Please design the outer two thirds of a drone's left wing panel. Span s is measured from the panel's root, x aft from the aircraft's nose, z up from the flat underside.

It runs from s 285, chord 276 mm, to s 860, chord 228 mm. The end face leans out 31° at the top and gets a separate 1.5 mm cap. At s 285 the inner panel's hollow spigot enters by 12 mm and sets the twist. An 18 mm carbon spar at x 452, z 14 ends at s 780; it is bonded further inboard.

The aileron hangs on a 1.5 mm wire at x 573, z 9.7, with stations at s 299, 422, 560, 700 and 836, and moves 20° up and 15° down. Its servo sits on a flush plate underneath, 1.2 mm thick, x 484 to 552, s 333 to 404.

Loads: 45 N of lift, 135 N downward at touchdown. 60 a year.

The spar takes the bending, so this is a light skin that holds the section and the aileron. It is powder printed in PA12, 0.85 mm thick, on six 1 mm ribs 82 to 90 mm apart. The ribs have windows, and the tip end is open until it is capped, so the powder comes out.

The spar slides in 18.3 mm holes, because nylon grows with heat and carbon hardly does. The spar ends 14 mm beyond the last rib, so it stays in that rib when the lengths change.

At the inner end a socket with a 1.4 mm wall takes the spigot, with a thin rib behind it.

A web closes the rear, 1.1 mm ahead of the hinge line. At each hinge station it is thickened over a span of 28 mm to carry the knuckles. The station at s 422 locates the aileron with 0.4 mm of play each way. The other four float by 2.5 mm each way, since two long prints differ in length.

The servo plate lies in a recess with a ledge and four screw posts. The opening inside the ledge runs from s 340 to 396, which leaves the plate a ledge 7 mm wide at its inboard end. An opening from s 326 would cut that ledge away, and leave a slot of 51 x 7 mm open in the underside beside the plate. The servo reaches in only to s 344.5, so it passes with 4.5 mm to spare.

The model, in FreeCAD:

```python
"""Left tip panel. The span s runs toward -y, from the root at y = 0."""

import math
import FreeCAD as App
import Part
from FreeCAD import Vector

WING_WALL, WING_RIB, EDGE_T = 0.85, 1, 1
CLARK_Y = [(0, 3.5, 3.5), (0.4, 4.55, 2.55), (1.25, 5.45, 1.93), (2.5, 6.5, 1.47), (5, 7.9, 0.93), (10, 9.6, 0.38), (15, 10.68, 0.11), (21, 11.4, 0), (30, 11.6, 0), (40, 11.3, 0),
           (50, 10.4, 0), (60, 9, 0), (70, 7.2, 0), (80, 5.1, 0), (90, 2.7, 0), (97, 0.85, 0), (100, 0, 0)]
WING_X = 356
CHORD = 300
PANEL_L = 860
TIP_X = 399
TIP_CHORD = 228
TIP_LEAN = 31
CAP_T = 1.5
SPAR_X = 452
SPAR_Z = 14
SPAR_D = 18
PANEL_SPAR = (15, 780)
SPIGOT_L = 12
SPIGOT_X = 568
SOCKET_WALL = 1.4
SPIGOT_PLAY = 0.15
TIP_RIBS = (325, 407, 495, 585, 675, 765)
AILERON_X = 573
AILERON_Z = 9.7
AILERON_HINGES = (299, 422, 560, 700, 836)
COVER, COVER_T = (484, 552, 333, 404), 1.2  # x and span of the servo cover
COVER_SCREWS = [(x, s) for x in (COVER[0] + 4.5, COVER[1] - 4.5) for s in (COVER[2] + 4.5, COVER[3] - 4.5)]
PANEL_JOINT = 285
WIRE_D, KNUCKLE_L, HINGE_GAP = 1.5, 8, 1.1
END_PLAY, END_FLOAT, HINGE_REACH = 0.4, 2.5, 14  # one station locates each surface and the others float, since prints differ in length; half the length of the boss behind a station
LOCATING = {"aileron": 1, "rudder": 1, "elevator": 3, "door": 0}  # which station that is: the one by the horn
X, Y, Z = Vector(1, 0, 0), Vector(0, 1, 0), Vector(0, 0, 1)


def block(x0, x1, y0, y1, z0, z1, r=0):
    """A box between those faces, its upright edges rounded."""
    (x0, x1), (y0, y1), (z0, z1) = sorted((x0, x1)), sorted((y0, y1)), sorted((z0, z1))
    box = Part.makeBox(x1 - x0, y1 - y0, z1 - z0, Vector(x0, y0, z0))
    return box.makeFillet(r, [e for e in box.Edges if e.BoundBox.ZLength > (z1 - z0) / 2]) if r else box


def peg(start, way, d, length):
    return Part.makeCylinder(d / 2, length, start, way)


def prism(points, reach):
    corners = [Vector(*p) for p in points]
    return Part.Face(Part.makePolygon(corners + corners[:1])).extrude(reach)


def row_at(rows, at):
    """The row at that station, on curves that pass through the given rows and never overshoot them."""
    at = min(max(at, rows[0][0]), rows[-1][0])
    k = min(sum(r[0] <= at for r in rows), len(rows) - 1) - 1
    rate = lambda j, i: (rows[j + 1][i] - rows[j][i]) / (rows[j + 1][0] - rows[j][0])
    mean = lambda p, q: 2 * p * q / (p + q) if p * q > 0 else 0
    h = rows[k + 1][0] - rows[k][0]
    t, out = (at - rows[k][0]) / h, []
    for i in range(1, len(rows[0])):
        p = mean(rate(k - 1, i), rate(k, i)) if k else rate(k, i)
        q = mean(rate(k, i), rate(k + 1, i)) if k < len(rows) - 2 else rate(k, i)
        out.append((1 + 2 * t) * (1 - t) ** 2 * rows[k][i] + t * (1 - t) ** 2 * h * p + t * t * (3 - 2 * t) * rows[k + 1][i] + t * t * (t - 1) * h * q)
    return out


def aerofoil(upper, lower, place, wall=0.0, last=None):
    """The outline through two rows of (along, height) points; with a wall, the room inside it as far as that last point."""
    points = [*upper[::-1], *lower[1:]]
    ticks = [math.copysign(math.sqrt(u - upper[0][0]), k - len(upper) + 1) for k, (u, v) in enumerate(points)]
    ticks = [t / ticks[-1] for t in ticks]
    if wall:
        inner = []
        for k in range(1, len(points) - 1):
            a, b = ticks[k] - ticks[k - 1], ticks[k + 1] - ticks[k]
            du, dv = ((points[k + 1][i] - points[k][i]) * a / b + (points[k][i] - points[k - 1][i]) * b / a for i in (0, 1))
            inner.append((points[k][0] - wall * dv / math.hypot(du, dv), points[k][1] + wall * du / math.hypot(du, dv)))
        drop = len(upper) - 2 - last
        points, ticks = inner[drop:len(inner) - drop], ticks[1 + drop:len(ticks) - 1 - drop]
    spots = [Vector(*place(u, v)) for u, v in points]
    curve = Part.BSplineCurve()
    curve.interpolate(Points=spots, Parameters=ticks)
    return Part.Wire([curve.toShape(), Part.makeLine(spots[-1], spots[0])])


def wing_plan(span):
    """Leading edge and chord, so far out along an outer panel."""
    return WING_X + (TIP_X - WING_X) * span / PANEL_L, CHORD + (TIP_CHORD - CHORD) * span / PANEL_L


def wing_height(span, x):
    front, chord = wing_plan(span)
    return row_at(CLARK_Y, 100 * (x - front) / chord)[0] * chord / 100 + EDGE_T * (x - front) / chord


def wing_section(span, y, wall=0.0, last=len(CLARK_Y) - 2):
    front, chord = wing_plan(span)
    upper = [(front + p * chord / 100, top * chord / 100 + EDGE_T * p / 100) for p, top, _ in CLARK_Y]
    lower = [(front + p * chord / 100, under * chord / 100) for p, _, under in CLARK_Y]
    return aerofoil(upper, lower, lambda x, z: (x, y, z), wall, last)


def wing_rib(span, y, thick=WING_RIB, back=None):
    """A rib, larger than the skin, with its lightening windows."""
    front, chord = wing_plan(span)
    windows = []
    for x0, x1 in ((front + 0.05 * chord, SPAR_X - 14), (SPAR_X + 14, 556), (562, front + 0.87 * chord)):
        x1 = min(x1, back or x1)
        if x1 - x0 > 15:
            tops = [(x, wing_height(span, x) - 4) for x in (x1 + (x0 - x1) * k / 3 for k in range(4))]
            windows.append(prism([(x, y - 9, z) for x, z in [(x0, 5), (x1, 4), *tops]], Y * 18))
    return block(340, 670, y - thick / 2, y + thick / 2, -5, 45).cut(windows)


def knuckles(at, way, stations, locating, r, moving):
    """For one leaf of a hinge: its own knuckles, and the notches that clear those of the other leaf, with the wire's hole."""
    sides = [(s, 1 if k % 2 == moving else -1, END_PLAY if k == locating else END_FLOAT) for k, s in enumerate(stations)]
    # each knuckle is turned about its axis to bury its seam in the panel
    own = [peg(at + way * (s + side * play / 2), way * side, 2 * r, KNUCKLE_L).rotated(at, way * side, -90) for s, side, play in sides]
    notches = [peg(at + way * (s + side * play / 2), way * -side, 2 * r + 0.8, KNUCKLE_L + 2 * play) for s, side, play in sides]
    return own, notches + [peg(at + way * (stations[0] - HINGE_REACH - 1), way, WIRE_D + 0.3, stations[-1] - stations[0] + 2 * HINGE_REACH + 2)]


AILERON_AXIS = Vector(AILERON_X, 0, AILERON_Z)


def panel_loft(wall=0.0):
    return Part.makeLoft([wing_section(s, -s, wall) for s in (-6 - 5 * bool(wall), PANEL_L + 30 + 5 * bool(wall))], True, True)


def inboard_of_tip(back=0.0):
    """All that lies inboard of the leaning tip face, or of a face so far inside it."""
    lean = math.tan(math.radians(TIP_LEAN))
    return prism([(300, 20, -10), (300, -PANEL_L + back + 10 * lean, -10), (300, -PANEL_L + back - 45 * lean, 45), (300, 20, 45)], X * 400)


def panel_lap(rows, back):
    """The wing's section at the joint of root and tip panel, from (span beyond the joint, depth under the skin) rows."""
    loft = Part.makeLoft([wing_section(PANEL_JOINT + s, -PANEL_JOINT - s, wall, 13) for s, wall in rows], True, True)
    return loft.common(block(300, back, -999, 0, -10, 50))


def tip_panel_box():
    return block(300, AILERON_X - HINGE_GAP, -999, -PANEL_JOINT, -10, 50)


def make_left_tip_panel():
    x0, x1, s0, s1 = COVER
    ribs = [wing_rib(s, -s, back=564) for s in TIP_RIBS] + [block(AILERON_X - HINGE_GAP - WING_WALL, 700, -999, 0, -10, 50)]
    ribs += [block(AILERON_X - 4, 700, -s - HINGE_REACH, -s + HINGE_REACH, -10, 50) for s in AILERON_HINGES] + [wing_rib(PANEL_JOINT + SPIGOT_L / 2, -PANEL_JOINT - SPIGOT_L / 2, SPIGOT_L + 3.5, 564)]
    ribs += [block(x0 - 1.5, x1 + 1.5, -s1 - 1.5, -s0 + 1.5, -1, COVER_T + 1.2)] + [peg(Vector(x, -s, 0), Z, 5.6, 8) for x, s in COVER_SCREWS]
    own, notches = knuckles(AILERON_AXIS, -Y, AILERON_HINGES, LOCATING["aileron"], 2.2, 0)
    panel = panel_loft().common(tip_panel_box().common(inboard_of_tip(CAP_T)))
    panel = panel.cut(panel_loft(WING_WALL).cut(ribs))
    panel = panel.cut(panel_lap([(s, SOCKET_WALL) for s in (-1, SPIGOT_L + 0.5)], SPIGOT_X + SPIGOT_PLAY))  # the socket for the root panel's spigot
    panel = panel.fuse(own)
    panel = panel.cut(notches + [peg(Vector(SPAR_X, 0, SPAR_Z), -Y, SPAR_D + 0.3, PANEL_SPAR[1] + 9)])
    panel = panel.cut([block(x0 - 0.3, x1 + 0.3, -s1 - 0.3, -s0 + 0.3, -1, COVER_T, 4.3), block(x0 + 8.5, x1 - 8.5, -s1 + 8, -s0 - 7, 0, 5, 2)] + [peg(Vector(x, -s, 0), Z, 1.8, 9) for x, s in COVER_SCREWS])
    return panel.removeSplitter()


result = make_left_tip_panel()
Part.show(result)
```
